This is the lowest, outer section of a music stand's telescoping column, and it also carries the folding tripod. Heights are from the hub's 2.5 mm cross pin. The hub's ring reaches 6 mm below it. A runner 12 mm tall locks at 73 mm by the point of an M4 screw (2.5 mm flat, 45° flanks), rests on a 2.5 mm stop pin at 68 mm, and rises to 291 mm to fold the legs. A 12 mm tall collar sits at the mouth, with its M4 screw 6 mm below the mouth; it may be turned up to 9° out of line. A 9.5 mm tube slides inside with 0.2 to 0.5 mm of play. The runner pushes up with 190 N, and the column bends with 3 N m. Other parts add 55 mm to the packed length, which may be 410 mm. Indoor use with damp hands; 30,000 a year.

The runner's top position, half its height and the collar need 309 mm above the hub pin, and the hub needs 6 mm below it. I make the tube 342 mm long, which leaves 27 mm free between raised runner and collar and stays below the 355 mm that packing allows.

A 12 mm S355 tube with a 1.1 mm wall has a 9.8 mm bore, so the inner tube has 0.3 mm of play. It is sawn to length, drilled in a jig and nickel-plated.

All holes lie in one plane. The collar's screw gets a 6 mm hole, which an M4 screw still passes at 9° out of line. At that hole 3 N m gives about 55 MPa, against 355.

The runner's screw gets a 2.5 mm hole countersunk at 90° to 3.7 mm. Its flanks carry the 190 N by shape instead of friction. Two 2.5 mm cross holes take the pins.

CAD program (CadQuery, mm):

```python
"""Base tube."""

from math import cos, radians, sin, sqrt
import cadquery as cq

def sind(angle): return sin(radians(angle))


def cosd(angle): return cos(radians(angle))


PIN_D = 2.5
BASE_D = 12
BASE_L = 342
WALL = 1.1                                  # bears the runner screw's point, and leaves the inner tube 0.3 of play
COLLAR_H = 12
SCREW_HOLE, SCREW_DROP = 6, COLLAR_H / 2    # the screw passes the tube's wall even if the collar is 9 degrees out of line
TIP_D, SEAT_DEPTH = 2.5, 0.6                # ISO 4753 flat point, and its countersunk seat in the base tube at the runner
LEG_L = 357
LEG_KNEE = 117
LEG_SLOPE = 39
BRACE_L = 178
RING_H = 12
HUB_EYE, RUNNER_EYE = (19.5, -4), (15.5, 0)  # out from the axis, and up from the ring's middle
STOP_DROP = 5
FOOT_W = 12
FOOT_R = 3
FOOT_SOLE = 3


def tube(d, length):
    """Origin at the mouth; the screw's hole is on +x."""
    return (
        cq.Workplane("XY")
        .circle(d / 2)
        .circle(d / 2 - WALL)
        .extrude(-length)
        .copyWorkplane(cq.Workplane("YZ", origin=(d / 2, 0, 0)))
        .pushPoints([(0, -SCREW_DROP)])
        .hole(SCREW_HOLE, d / 2)
    )


LEG_Z = (LEG_L + FOOT_SOLE - FOOT_R) * sind(LEG_SLOPE) + (FOOT_W / 2 - FOOT_R) * cosd(LEG_SLOPE) + FOOT_R
HUB_Z = LEG_Z - HUB_EYE[1]
KNEE = (HUB_EYE[0] + LEG_KNEE * cosd(LEG_SLOPE), LEG_Z - LEG_KNEE * sind(LEG_SLOPE))
RUNNER_Z = KNEE[1] + sqrt(BRACE_L ** 2 - (KNEE[0] - RUNNER_EYE[0]) ** 2)
BASE_TOP = HUB_Z - RING_H / 2 + BASE_L
PIN_Z = (HUB_Z, RUNNER_Z - STOP_DROP)

result = (
    tube(BASE_D, BASE_L)
    .copyWorkplane(cq.Workplane("YZ", origin=(BASE_D / 2, 0, 0)))
    .pushPoints([(0, RUNNER_Z - BASE_TOP)])
    .cskHole(TIP_D, TIP_D + 2 * SEAT_DEPTH, 90, BASE_D / 2)
    .pushPoints([(0, z - BASE_TOP) for z in PIN_Z])
    .hole(PIN_D)
)
```
